This plate is the vertical slide of a dispensing robot's head, 300 a year, and carries a 3 kg tool 91 mm ahead of its rear face. From its lower end, centreline and rear face, two guide blocks, 40 x 20 mm and 45 mm apart, bear on the rear face 139 mm up, each with four M3 threads, 3 mm deep, on 16 x 15 mm; the belt clamp sits 9 mm ahead of the rear face, held from the front by M3 at 147 and 155 mm, 2.5 mm left of centre. A foot is screwed to the lower end with M4 at ±22 mm, 7.5 mm ahead, and a home flag to the right flank, 33.5 mm out, with M3 at 138.5 and 155.5 mm, 10.8 mm ahead; an idler and its guard, 20 mm wide and reaching 5.5 mm ahead of the rear face, must pass behind it.

The belt runs between the guide blocks, so the slide needs a hollow back and still has to be stiff. It is milled from 6061-T6 plate, 162 x 67 x 15 mm, with a channel 23 mm wide and 9 mm deep along its full length. That clears the 20 mm guard by 1.5 mm on each side and gives the belt clamp its seat. The 6 mm left in front joins two flanks of full thickness.

The tool's moment is 29.4 N x 91 mm = 2.7 N m. Between the blocks and the lower end, 139 mm, it bends the slide about 0.025 mm, and that deflection stays constant.

All block and clamp screws go in from the front, so the slide comes off without disturbing the guides. The lower end has 12 mm of M4 thread for the foot. The end and side holes are tapped in a jig.

The model, in OpenSCAD:

```openscad
/* Slide. Origin on the motor's shaft, level with the motor's face; x points up, y to the left, z forward.
The lower end is at x = -202 and the rear face at z = 18. */

$fn = 96;
eps = 0.01;

PITCH = [[3, 0.5], [4, 0.7]];
CLEAR = 3.4; // M3
DRILL_POINT = 0.3; // length of a 118 degree point, in diameters

Z_TRAVEL = 100;

// MGN9H
Z_GUIDE_BLOCK_HOLES = [16, 15]; // along, across
Z_GUIDE_GAUGE = 45; // between the two rails
Z_GUIDE_SEAT = 8; // above the motor's face

// underside, above the motor's face
XY_BELT_CARRIAGE = 30;
Z_BELT_CARRIAGE = 27;
Z_BELT_CLAMP_SIDE = -1.5;

WEB_T = 6;
CLAMP_SCREW_U = 8.5;
CLAMP_SCREW_DOWN = 3.2;
CLAMP_FIX_U = 4;
Z_DOWN = 13;
Z_RAIL_U = -100;
Z_BLOCK_U = Z_RAIL_U + Z_TRAVEL / 2 - Z_DOWN;
Z_CLAMP_U = Z_BLOCK_U + 12;
Z_FLAG_U = Z_BLOCK_U + 8;
SLIDE_W = 67;
SLIDE_ENDS = [-202, Z_BLOCK_U + 23];
SLIDE_BACK = 18;
SLIDE_FRONT = 33;
SLIDE_CHANNEL = 23;
SHOE_SCREW_V = 22;

SLIDE_L = SLIDE_ENDS[1] - SLIDE_ENDS[0];

// A clearance hole through the slide, from back to front.
module drilled(d) {
    translate([0, 0, SLIDE_BACK - eps])
        cylinder(d = d, h = SLIDE_FRONT - SLIDE_BACK + 2 * eps);
}

// Blind thread along +z; the core hole runs two pitches deeper.
module tapped(m, depth) {
    pitch = lookup(m, PITCH);
    core = m - pitch;
    end = depth + 2 * pitch;
    rotate_extrude()
        polygon([
            [0, -eps], [m / 2, -eps], [m / 2, depth], [core / 2, depth],
            [core / 2, end], [0, end + DRILL_POINT * core]
        ]);
}

module block_holes() {
    for (rail = [-1, 1], i = [-1, 1], j = [-1, 1])
        translate([
            Z_BLOCK_U + i * Z_GUIDE_BLOCK_HOLES[0] / 2,
            rail * Z_GUIDE_GAUGE / 2 + j * Z_GUIDE_BLOCK_HOLES[1] / 2,
            0
        ])
            drilled(CLEAR);
}

module clamp_fixings() {
    for (i = [-1, 1])
        translate([Z_CLAMP_U + i * CLAMP_FIX_U, Z_BELT_CLAMP_SIDE + 4, 0])
            drilled(CLEAR);
}

module z_flag_holes() {
    for (i = [-1, 1])
        translate([
            Z_FLAG_U + i * CLAMP_SCREW_U,
            -SLIDE_W / 2,
            Z_GUIDE_SEAT - WEB_T + XY_BELT_CARRIAGE - CLAMP_SCREW_DOWN
        ])
            rotate([-90, 0, 0])
                tapped(3, 6);
}

module shoe_holes() {
    for (side = [-1, 1])
        translate([SLIDE_ENDS[0], side * SHOE_SCREW_V, (SLIDE_BACK + SLIDE_FRONT) / 2])
            rotate([0, 90, 0])
                tapped(4, 12);
}

module slide() {
    difference() {
        translate([SLIDE_ENDS[0], -SLIDE_W / 2, SLIDE_BACK])
            cube([SLIDE_L, SLIDE_W, SLIDE_FRONT - SLIDE_BACK]);
        translate([SLIDE_ENDS[0] - eps, -SLIDE_CHANNEL / 2, SLIDE_BACK - eps])
            cube([SLIDE_L + 2 * eps, SLIDE_CHANNEL, Z_BELT_CARRIAGE - SLIDE_BACK + eps]);
        block_holes();
        clamp_fixings();
        z_flag_holes();
        shoe_holes();
    }
}

slide();
```
